- Leads the air of a round fan into a rectangular cooler above it, and carries the fan.
- Datum: centre of the cooler's underside. The core measures 600 x 700 mm.
- Along both 700 mm sides runs a flat steel strip, 32 mm wide and level with the underside. Its M6 threads are at x ±319, y ±300 mm.
- Fan: 550 mm, 16 kg, blowing upward. Its plate is 600 mm square, with 6.6 mm holes on a 570 mm square and a ring of 558 mm bore. It reaches 130 mm down from the face that it is screwed to.
- An air filter lies under the fan; its top is 264 mm below the datum.
- Flow 1.6 m³/s against 220 Pa, in dusty air of up to 35 °C.
- 200 a year.

The fan sweeps π/4 x 0.55² = 0.24 m², but the core's face is 0.42 m². With the fan close under the core, the corners would get little air. This shroud is a box 110 mm high, in which the air can spread. Fan and box together take 240 of the 264 mm above the air filter, which leaves 24 mm.

The load is small: 16 kg of fan plus 220 Pa x 0.42 m² = 92 N makes about 250 N. A tray of 1.5 mm DC01 with four folded walls carries that. Laser and press brake make it without special tools, and powder coating protects it.

Two walls end in lips that turn outward, 32 mm wide, and lie against the strips beside the core. The end walls stop 1.5 mm short of the core, so that only the lips seat.

The opening is 558 mm, the same as the fan's ring, so no edge stands in the stream. Nuts pressed into the floor take the fan's screws from below.

The part in OpenSCAD (millimetres):

```openscad
// Fan shroud, drawn upside down: the origin is the centre of the face that takes the fan,
// 110 mm below the cooler's underside, and z points down.

$fn = 96;

SHEET_T = 1.5;
CORNER_GAP = 0.5;
SCREW_IN = 18;
CORE_W = 600;
CORE_L = 700;
RAIL_W = 32;
SHROUD_H = 110;
FAN_D = 550;
CLEAR_M6 = 6.6;
CLINCH_HOLE = 8.7;

RAIL_SPAN = CORE_W + 2 * SCREW_IN + 2;


// The corners of a rectangle.
module grid(dx, dy) {
    for (x = [-dx / 2, dx / 2], y = [-dy / 2, dy / 2])
        translate([x, y, 0]) children();
}

module fan_holes(d) {
    grid(d + 20, d + 20) children();
}

// A hole through the sheet that lies at z = 0.
module pierce(d) {
    cylinder(d = d, h = 16, center = true);
}

function bend_radius(t) = t < 6 ? t : 1.25 * t;

// The unit normal on the left of the line from a to b.
function left(a, b) = [a.y - b.y, b.x - a.x] / norm(b - a);

function turned(v, a) = [v.x * cos(a) - v.y * sin(a), v.x * sin(a) + v.y * cos(a)];

// One face of the bend at p, between normals m and n, at a depth into the metal.
function bend(p, m, n, t, depth) =
    let (
        angle = atan2(cross(m, n), m * n),
        r = angle > 0 ? bend_radius(t) + t : -bend_radius(t),
        centre = p + (m + n) * r / (1 + m * n),
        steps = ceil($fn / 4)
    )
    [for (i = [0:steps]) centre - turned(m, angle * i / steps) * (r - depth)];

// One face of the folded sheet, at a depth into the metal.
function face(line, t, depth) =
    let (
        last = len(line) - 1,
        normals = [for (i = [0:last - 1]) left(line[i], line[i + 1])]
    )
    concat(
        [line[0] + normals[0] * depth],
        [for (i = [1:last - 1]) each bend(line[i], normals[i - 1], normals[i], t, depth)],
        [line[last] + normals[last - 1] * depth]
    );

function reversed(list) = [for (i = [len(list) - 1:-1:0]) list[i]];

// Sheet folded along a line in XZ, with the metal on its left.
module folded(line, t, length) {
    rotate([90, 0, 0])
        linear_extrude(height = length, center = true)
            polygon(concat(face(line, t, 0), reversed(face(line, t, t))));
}

// How far a bend ends short of a box's corner.
function relief(t) = bend_radius(t) + t + 0.5;

// Two opposite flanges, joined by the face on z = 0. The lips turn in, or out if negative.
module flanges(span, length, depth, t, lip, short, bottom) {
    half = concat(
        lip != 0 ? [[span / 2 - lip, -depth]] : [],
        [[span / 2, -depth], [span / 2, 0]]
    );
    top = -relief(t);

    folded(concat(half, [for (p = reversed(half)) [-p.x, p.y]]), t, length - 2 * relief(t));
    for (s = [-1, 1])
        translate([s * (span - t) / 2, 0, (bottom + top) / 2])
            cube([t, length - 2 * short, top - bottom], center = true);
}

// A pan with its face on z = 0 and four flanges below. Lips (on the x sides, on the y sides) turn in, or out if negative.
module tray(w, h, depth, t, lips = [0, 0]) {
    bottom = (lips == [0, 0] ? 0 : relief(t)) - depth;

    flanges(w, h, depth, t, lips[0], t + CORNER_GAP, bottom);
    rotate([0, 0, 90])
        flanges(h, w, depth, t, lips[1], 0, bottom);
}


difference() {
    tray(CORE_W, CORE_L, SHROUD_H - SHEET_T, SHEET_T, lips = [-RAIL_W, 0]);
    pierce(FAN_D + 8, $fn = 360);
    fan_holes(FAN_D) pierce(CLINCH_HOLE);
    translate([0, 0, -SHROUD_H])
        grid(RAIL_SPAN, CORE_L - 100) pierce(CLEAR_M6);
}
```
